Each panel of a V-tail hangs on a strong rod. A second, lighter pin 110 mm behind it only sets the panel's angle. This part holds both pins inside the tail cone.

Take the centre plane and a level reference line as datum. The pins are 8 mm across. They lie in one cross-section, rise outward at 32 degrees, and their axes meet on the centre plane 23 mm above the line. Each pin ends 13 mm short of that point and is glued in.

The cone there is 115 mm wide outside and reaches from 11 to 78 mm above the line. Its skin is 0.7 mm and comes in two halves, both bonded to this part. Glass tapes, 20 mm wide and 0.2 thick, cover the seams inside at crown and belly.

Allow 50 N across each pin. 60 a year.

The load is small and the shape follows a curved skin, so printing in ASA suits it. It is a hoop 12 mm wide and about 2.7 thick that bonds to the skin all round. At crown and belly it is cut flat to clear the tapes.

Two bars, 12 mm square, run from the hoop at 32 degrees and merge on the centre plane, so each steadies the other. Each pin sits about 53 mm deep in its bar, a long grip for 50 N and enough to hold the angle.

It is printed lying flat, so the layers follow the bars and the pin holes lie level. A round hole would sag at the top. The holes are octagons instead, 8.2 mm across flats: their sloping sides carry themselves and leave only a short bridge. The corners also hold glue.

CAD program (CadQuery, mm):

```python
"""Tail pin socket. A hoop inside the tail cone with two bars for the pins, which only set the panels' angle."""

import math
import cadquery as cq

SHELL_WALL = 0.7
GLUE = 0.12
LEAN = 1.5  # draft at the crown and the belly
SEAM_FLAT = 0.65
NOSE_SEAM, TAIL_END = -835, 1613
BODY_ROWS = [(NOSE_SEAM, 120, -150, 131, 0, 4.5, 4.5), (-740, 120, -146, 134, 0, 4.5, 4.5), (-520, 120, -136, 141, 0, 4.5, 4.5),
             (-200, 120, -128, 148, 0, 4.5, 4.5), (-40, 120, -125, 148, 0, 4.5, 4.5), (200, 119, -120, 133, 0, 4.5, 4.5),
             (520, 114, -110, 120, 0, 4.5, 4.5), (720, 110, -98, 114, 0, 4.5, 4.5), (880, 110, -79, 103, 0, 4.5, 4.5),
             (1000, 97, -60, 93, 12, 4.3, 4.3), (1130, 82, -34, 87, 26, 4, 4), (1260, 70, -14, 82, 36, 3.8, 3.8),
             (1450, 58, 10, 78, 45, 3.5, 3.5), (1560, 51, 25, 76, 51, 3.2, 3.2), (1598, 44, 31, 73, 52, 3, 3), (TAIL_END, 28, 41, 66, 53, 2.6, 2.6)]
TAIL_X = 83
TAIL_Z = 75
DIHEDRAL = 32
TAIL_RODS = {"Tail rod": (1345, 12, 1.5, 215), "Tail pin": (1455, 8, 1, 40)}  # station, diameter, wall, reach into the panel
ROD_DEPTH = 85
BOTH = (1, -1)


def sin(degrees):
    return math.sin(math.radians(degrees))


def cos(degrees):
    return math.cos(math.radians(degrees))


def tan(degrees):
    return math.tan(math.radians(degrees))


def last_at(values, value):
    """The index of the last of the rising values that is not above the value."""
    return sum(v <= value for v in values) - 1


def between(rows, station):
    """The row at any station, on curves that pass through the given rows and never overshoot them."""
    rates = [[(v - u) / (b[0] - a[0]) for u, v in zip(a, b)] for a, b in zip(rows, rows[1:])]
    slopes = [rates[0], *([2 * p * q / (p + q) if p * q > 0 else 0 for p, q in zip(a, b)] for a, b in zip(rates, rates[1:])), rates[-1]]
    k = min(max(last_at([r[0] for r in rows], station), 0), len(rows) - 2)
    h = rows[k + 1][0] - rows[k][0]
    t = (station - rows[k][0]) / h
    return [(1 + 2 * t) * (1 - t) ** 2 * a + t * (1 - t) ** 2 * h * p + t * t * (3 - 2 * t) * b + t * t * (t - 1) * h * q
            for a, b, p, q in zip(rows[k], rows[k + 1], slopes[k], slopes[k + 1])]


def stations(first, last, count):
    return [first + (last - first) * k / count for k in range(count + 1)]


def body_stations():
    return stations(NOSE_SEAM - 8, TAIL_END - 90, 46)


def hull_points(station):
    """Evenly spaced points on the left half of a section, from the crown to the belly, each with its outward normal."""
    _, half, belly, crown, mid, above, below = between(BODY_ROWS, station)
    points = []
    for high, power, way in ((crown - mid, above, 1), (mid - belly, below, -1)):
        out = [sin(t) ** (2 / power) for t in stations(0, 90, 200)]
        fine = [(half * s, mid + way * (high - tan(LEAN) * half * s) * rise) for s, rise in zip(out, out[::-1])]
        run = [0]
        for a, b in zip(fine, fine[1:]):
            run.append(run[-1] + math.dist(a, b))
        quarter = [(cq.Vector(0, station, fine[0][1]), cq.Vector(0, 0, way))]
        for s in stations(0, run[-1], 8)[1:-1]:
            k = last_at(run, s)
            start, end = (cq.Vector(x, station, z) for x, z in fine[k:k + 2])
            along = (end - start).normalized()
            quarter.append((start + along * (s - run[k]), cq.Vector(-along.z, 0, along.x) * way))
        points += quarter + [(cq.Vector(half, station, mid), cq.Vector(1, 0, 0))] if way > 0 else quarter[::-1]
    return points


def hull_curve(station, inset=0.0):
    """The left half of a section, inset square to the skin."""
    points = []
    for (point, normal), (ahead, _), (behind, _) in zip(*(hull_points(station + step) for step in (0, -0.5, 0.5))):
        flare = (behind - ahead).dot(normal)
        points.append(point - normal * (inset * math.hypot(1, flare)))
    ways = [cq.Vector(way, 0, -tan(LEAN)).normalized() * (points[i] - points[i + way]).Length for way, i in ((1, 0), (-1, -1))]
    return cq.Edge.makeSpline(points, tangents=ways, parameters=list(range(len(points))), scale=False)


def hull_section(station, inset=0.0):
    """A whole section, closed by the mirror image of its left half."""
    curve = hull_curve(station, inset)
    return cq.Wire.assembleEdges([curve, curve.mirror("YZ")])


def hull(inset=0.0):
    """The fuselage, running a little past the seam with the nose."""
    places = body_stations() + [TAIL_END - max(left, inset) for left in (50, 24, 10, 4, 0)]
    return cq.Workplane(obj=cq.Solid.makeLoft([hull_section(station, inset) for station in places]))


def between_seams():
    """What lies clear of the seam tapes at the crown and the belly."""
    crown, belly = [], []
    for station in body_stations():
        curve = hull_curve(station, SHELL_WALL + SEAM_FLAT)
        crown.append((station, curve.startPoint().z))
        belly.append((station, curve.endPoint().z))
    return (
        cq.Workplane("YZ")
        .spline(crown)
        .lineTo(*belly[-1])
        .spline(belly[-2::-1], includeCurrent=True)
        .close()
        .extrude(130, both=True)
    )


y, d, *_ = TAIL_RODS["Tail pin"]
mouths = [
    cq.Plane(
        origin=(side * (TAIL_X - ROD_DEPTH * cos(DIHEDRAL)), 0, TAIL_Z - ROD_DEPTH * sin(DIHEDRAL)),
        xDir=(0, 1, 0),
        normal=(side * cos(DIHEDRAL), 0, sin(DIHEDRAL)),
    )
    for side in BOTH
]

room = (
    cq.Workplane("XZ")
    .add(hull_section(y, SHELL_WALL + 2.8).translate(cq.Vector(0, -y, 0)))
    .toPending()
    .extrude(d, both=True)
)
part = cq.Workplane("XY").box(200, d + 4, 300).cut(room)
for mouth in mouths:
    part = part.union(cq.Workplane(mouth).workplane(offset=-14).rect(d + 4, d + 4).extrude(ROD_DEPTH + 14))
part = part.intersect(hull(SHELL_WALL + GLUE).translate((0, -y, 0)))
part = part.intersect(between_seams().translate((0, -y, 0)))

corner = (d / 2 + 0.1) / cos(22.5)
octagon = [(corner * cos(22.5 + 45 * k), corner * sin(22.5 + 45 * k)) for k in range(8)]
for mouth in mouths:
    part = part.cut(cq.Workplane(mouth).polyline(octagon).close().extrude(ROD_DEPTH))

result = part
```
